- Outer half of a track gearbox on a toy robot; it holds the output's outer bearing.
- Datum: output axis, on the joint with the gearbox. x runs toward the output's end of the box.
- Box outline: x from -45 to 17 mm, 40.2 mm wide. Four screws of 2 mm rise 7.1 mm past the joint at x = -36 and 12.5, y = ±14.5. Four spigots on the gearbox reach 1.5 mm into the rim and centre the cover, with 0.07 mm of play to each wall: along the sides from x = -28 to 4, at the ends within y = ±9.
- Bearing: a bought sleeve, 8 × 10 × 6 mm, from 18.1 to 24.1 mm above the joint. The shaft below it is 8.3 mm across. The track wheel's hub is fixed to the shaft and turns with it, 0.2 mm past the sleeve's outer end.
- Output gear: 26.6 mm across, top at 10.2 mm.
- Gear pin: 2.0 mm steel at x = -15.85, top at 13.2 mm.
- Load: the track and the weight pull with 15 N, 19 mm outside the sleeve's middle. The shaft's inner support is 11 mm inside it.
- Grease inside, household dust outside. 80,000 a year.

The overhung track levers on the shaft, so the sleeve carries more than the track pulls: 15 × (19 + 11) / 11 = 41 N. It also sits well above the gears. I let the box stay low, with its roof 0.2 mm over the output gear, and raise only a round tower of 12.4 mm to reach the sleeve.

At the tower's root 41 N acts over about 9 mm. On a ring of 12.4 by 8.6 mm that gives under 3 MPa, so ABS is enough. A low disc of 26 mm spreads the root into the 1.5 mm roof.

The sleeve is pressed in from outside against a shoulder. The inner 2.5 mm of its seat grips hardest, at 9.91 mm; the rest opens to 9.99 mm at the mouth, where the grip fades out, so the press stays light and the core draws out. The gear pin gets a small raised dome, because its end stands above the roof.

Injection moulded, parted at the rim; everything lies along the pull, with no slides.

The model, in CadQuery:

```python
"""Motor cover. Its z = 0 lies 27.9 mm below the joint, on the gearbox's far face."""

import math
import cadquery as cq

DRAFT = 0.6
LEAD_IN = 0.3


def level(z, way=1):
    """A workplane at height z that faces up (way 1) or down (way -1)."""
    return cq.Workplane(cq.Plane(origin=(0, 0, z), xDir=(1, 0, 0), normal=(0, 0, way)))


def core(d, centre, start, end):
    """A round core from start to end, where it is d across; it widens toward start by the draft."""
    deep, way = abs(end - start), math.copysign(1, end - start)
    wide = d / 2 + deep * math.tan(math.radians(DRAFT))
    return cq.Workplane(obj=cq.Solid.makeCone(wide, d / 2, deep, cq.Vector(*centre, start), cq.Vector(0, 0, way)))


def lead_in(d, centre, face, way):
    """Chamfers a hole's mouth; way (1 or -1 along z) points into the piece."""
    return cq.Workplane(
        obj=cq.Solid.makeCone(
            d / 2 + LEAD_IN + 0.1, d / 2 - 0.1, LEAD_IN + 0.2, cq.Vector(*centre, face - way * 0.1), cq.Vector(0, 0, way)
        )
    )


PINION = 10
WHEEL = 43
MOTOR_MODULE = 0.6
GEAR_PIN = 2
MESH_CLOSE = 0.05  # centres stand this much short, as the tooth forces take up the bores' play
SCREW_PILOT = 1.55
BOSS_D = 4.4
PILOT_DEEPEST = 18

BOX_SEAM = -45
BOX_END = 17
BOX_SIDE = 20.1
BOX_HIGH = 39.8
BOX_WALL = 1.5
BOX_DECK = (26.2, 27.9)
BOX_BEARING = 46
BOX_BOSS_TOP = 52
SLEEVE_D, SLEEVE_PRESS, SLEEVE_LAND = 10, 0.09, 2.5  # the output's plain bearing, shut in between its shoulder and the hub
BOX_SCREWS = [(x, y) for x in (-36, 12.5) for y in (-14.5, 14.5)]
BOX_CENTRES = MOTOR_MODULE * (PINION + WHEEL) / 2 - MESH_CLOSE
BOX_PIN = (-BOX_CENTRES, 0)
SHAFT_D = 8

joint, ceiling = BOX_DECK[1], BOX_HIGH - BOX_WALL


def box_outline(inset=0.0):
    seam, end, side, r = BOX_SEAM + inset, BOX_END - inset, BOX_SIDE - inset, 4.6 - inset
    return (
        level(joint)
        .moveTo(seam, -side)
        .lineTo(end - r, -side)
        .tangentArcPoint((end, r - side), relative=False)
        .lineTo(end, side - r)
        .tangentArcPoint((end - r, side), relative=False)
        .lineTo(seam, side)
        .close()
    )


piece = box_outline().extrude(BOX_HIGH - joint, taper=DRAFT)
piece = piece.cut(box_outline(BOX_WALL).extrude(ceiling - joint, taper=DRAFT))

# Joins each boss to the wall that lies at that x or y, so that no thin steel stands between them.
for x, y in BOX_SCREWS[2:]:
    web = level(ceiling, -1).center((x + BOX_END - 1) / 2, -y).rect(BOX_END - 1 - x, 3.6)
    piece = piece.union(web.extrude(ceiling - joint, taper=DRAFT))

# Bosses with a pilot hole for a tapping screw, cored down to the floor or as far as a core pin reaches.
boss_high = ceiling - joint
deep = min(boss_high, PILOT_DEEPEST)
for x, y in BOX_SCREWS:
    boss = level(ceiling + 0.2, -1).center(x, -y).circle((BOSS_D + boss_high * 0.02) / 2)
    piece = piece.union(boss.extrude(boss_high + 0.2, taper=DRAFT))
for centre in BOX_SCREWS:
    piece = piece.cut(core(SCREW_PILOT - deep * 0.01, centre, joint - 0.1, joint + deep))

piece = (
    piece
    .union(level(BOX_HIGH).circle((SHAFT_D + 4.4) / 2).extrude(BOX_BOSS_TOP - BOX_HIGH, taper=DRAFT))
    .union(level(BOX_HIGH).circle(26 / 2).extrude(0.8, taper=30))
    .union(level(BOX_HIGH).center(*BOX_PIN).circle(4.6 / 2).extrude(2.9, taper=DRAFT))
)

sleeve_bore = SLEEVE_D - SLEEVE_PRESS
piece = (
    piece
    .cut(core(SHAFT_D + 0.6, (0, 0), ceiling - 0.1, BOX_BEARING + 0.1))
    .cut(lead_in(SHAFT_D + 0.7, (0, 0), ceiling, 1))
    .cut(level(BOX_BEARING).circle(sleeve_bore / 2).extrude(BOX_BOSS_TOP - BOX_BEARING))
    .cut(lead_in(sleeve_bore, (0, 0), BOX_BOSS_TOP, -1))
    .cut(core(sleeve_bore + 0.01, (0, 0), BOX_BOSS_TOP + 0.1, BOX_BEARING + SLEEVE_LAND))
    .cut(level(ceiling).center(*BOX_PIN).circle((GEAR_PIN + 0.02) / 2).extrude(BOX_HIGH + 1.8 - ceiling))
    .cut(lead_in(GEAR_PIN + 0.02, BOX_PIN, ceiling, 1))
)

result = piece
```
